We need the rocker that turns a sinking float into a switch signal in a transformer's gas relay. Each relay has two, one for alarm and one for trip, with their switches on opposite sides: 4,000 a year.

It turns on a fixed 4 mm pin between plates 36 mm apart. Distances are from that pin, angles up from horizontal on the inlet side, with the float raised:

- Foam float, moulded on later: 30 mm diameter, 33 wide, centred at 26 mm, 157.5°. It sinks 45° with under 2 N mm.
- Brass weight in the float's centre: 8 mm diameter, 6 long.
- Fixed 6 mm stop sleeve: 11 mm, 113°.
- Disc magnet 8 × 4 mm: 15 mm, 25°, outer face 16.8 mm from mid-width, on the switch's side.
- Trip only: a flap lifts an 11.5 mm round about the magnet's axis.

Hand testing can press the lowered alarm float with 21 N. Oil runs from -20 to 100 °C. Tools can't have slides.

The two switches sit on opposite sides, so I made the holder symmetrical about mid-width, with a magnet pocket at each end of its tube. One moulding then serves both places.

Injection-moulded PA6-GF30 is light and leaves the magnet's field alone. Every bore runs along the pivot, so two plain tool halves part at the middle of the 2.4 mm web.

The hub is 34.8 mm long and the tube 34, so the hub meets a side plate first. Its bore is 4.2 mm at the middle and widens outward with draft, which keeps it free on the pin under so small a moment.

A curved slot round the sleeve ends the swing both ways. The 7 mm arm, taken alone, sees 21 × 24 / (2.4 × 7² / 6) = 26 MPa in the hand test.

A 7.92 mm eye grips the weight, which stands out 1.8 mm each side and keys the foam. The plate is 1.2 mm from the magnet's face, so a magnet that comes unglued stays in its 4.2 mm pocket.

CAD program (FreeCAD, mm):

```python
"""Magnet holder, drawn with the float raised: the pin runs along Z, mid-width is at Z = 0, +X points to the inlet and +Y up."""

import FreeCAD as App
import Part
from FreeCAD import Vector
from math import cos, degrees, radians, sin, tan

MOULD_DRAFT = 0.6
FLOAT_ARM = 26
FLOAT_SWING = 45
HOLDER_TUBE, HOLDER_STOP = (15, 25), (11, 113)  # radius, angle
HUB_D, HUB_L, HUB_BORE, WEB_T, ARM_W = 8, 34.8, 4.2, 2.4, 7
SLEEVE_D = 6
STOP_PLAY = 0.3
STOP_RIM = 2
TUBE_D, TUBE_L, TUBE_BORE = 11.5, 34, 7
MAGNET_L = 4
POCKET_D = 8.1
POCKET_Z = 12.8
WEIGHT_D = 8
WEIGHT_SEAT = 7.92


def polar(r, angle, centre=Vector(0, 0, 0)):
    return centre + Vector(r * cos(radians(angle)), r * sin(radians(angle)), 0)


FLOAT_ANGLE = 180 - FLOAT_SWING / 2
FLOAT_AT = polar(FLOAT_ARM, FLOAT_ANGLE)


def flat(wire):
    """A closed wire in XY as a plate of the web's thickness, halved by the parting plane."""
    face = Part.Face(wire)
    face.translate(Vector(0, 0, -WEB_T / 2))
    return face.extrude(Vector(0, 0, WEB_T))


def disc(radius, centre):
    return flat(Part.Wire([Part.makeCircle(radius, centre)]))


def arm(length, angle):
    """A bar of the web from the hub's axis outwards."""
    bar = Part.makeBox(length, ARM_W, WEB_T, Vector(0, -ARM_W / 2, -WEB_T / 2))
    bar.rotate(Vector(0, 0, 0), Vector(0, 0, 1), angle)
    return bar


def stop_slot(stop, swing, width):
    """The slot in which a stop sleeve ends the swing both ways."""
    (r, angle), short = stop, degrees(STOP_PLAY / stop[0])
    start, end, w = angle - swing + short, angle - short, width / 2
    middle = (start + end) / 2
    arcs = [
        Part.Arc(polar(r + w, start), polar(r + w, middle), polar(r + w, end)),
        Part.Arc(polar(r + w, end), polar(w, end + 90, polar(r, end)), polar(r - w, end)),
        Part.Arc(polar(r - w, end), polar(r - w, middle), polar(r - w, start)),
        Part.Arc(polar(r - w, start), polar(w, start - 90, polar(r, start)), polar(r + w, start)),
    ]
    return flat(Part.Wire([arc.toShape() for arc in arcs]))


def rocker(web, stop, swing, tube):
    """A hub and a tube for a magnet, on a web in the parting plane."""
    at, lean, mouth = polar(*tube), tan(radians(MOULD_DRAFT)), TUBE_L / 2
    web = web.multiFuse([
        arm(*tube),
        stop_slot(stop, swing, SLEEVE_D + 2 * (STOP_PLAY + STOP_RIM)),
    ])
    web = web.cut(stop_slot(stop, swing, SLEEVE_D + 2 * STOP_PLAY))

    posts, bores = [], []
    for side in (1, -1):
        out = Vector(0, 0, side)
        posts += [
            Part.makeCone(HUB_D / 2, HUB_D / 2 - HUB_L / 2 * lean, HUB_L / 2, Vector(0, 0, 0), out),
            Part.makeCone(TUBE_D / 2, TUBE_D / 2 - mouth * lean, mouth, at, out),
        ]
        bores += [
            Part.makeCone(HUB_BORE / 2, (HUB_BORE + HUB_L * lean) / 2, HUB_L / 2, Vector(0, 0, 0), out),
            Part.makeCone(TUBE_BORE / 2 - POCKET_Z * lean, TUBE_BORE / 2, POCKET_Z - WEB_T / 2,
                          at + out * (WEB_T / 2), out),
            Part.makeCone(POCKET_D / 2, POCKET_D / 2 + MAGNET_L * lean, mouth - POCKET_Z,
                          at + out * POCKET_Z, out),
        ]
    part = web.multiFuse(posts).removeSplitter()
    for bore in bores:
        part = part.cut(bore)
    return part.removeSplitter()


web = arm(FLOAT_ARM, FLOAT_ANGLE).multiFuse([
    flat(Part.makePolygon([Vector(0, 0, 0), polar(*HOLDER_TUBE), polar(*HOLDER_STOP), FLOAT_AT, Vector(0, 0, 0)])),
    disc(WEIGHT_D / 2 + STOP_RIM, FLOAT_AT),  # eye for the counterweight; the foam keys round both
])
web = web.cut(disc(WEIGHT_SEAT / 2, FLOAT_AT))

result = rocker(web, HOLDER_STOP, FLOAT_SWING, HOLDER_TUBE)
Part.show(result)
```
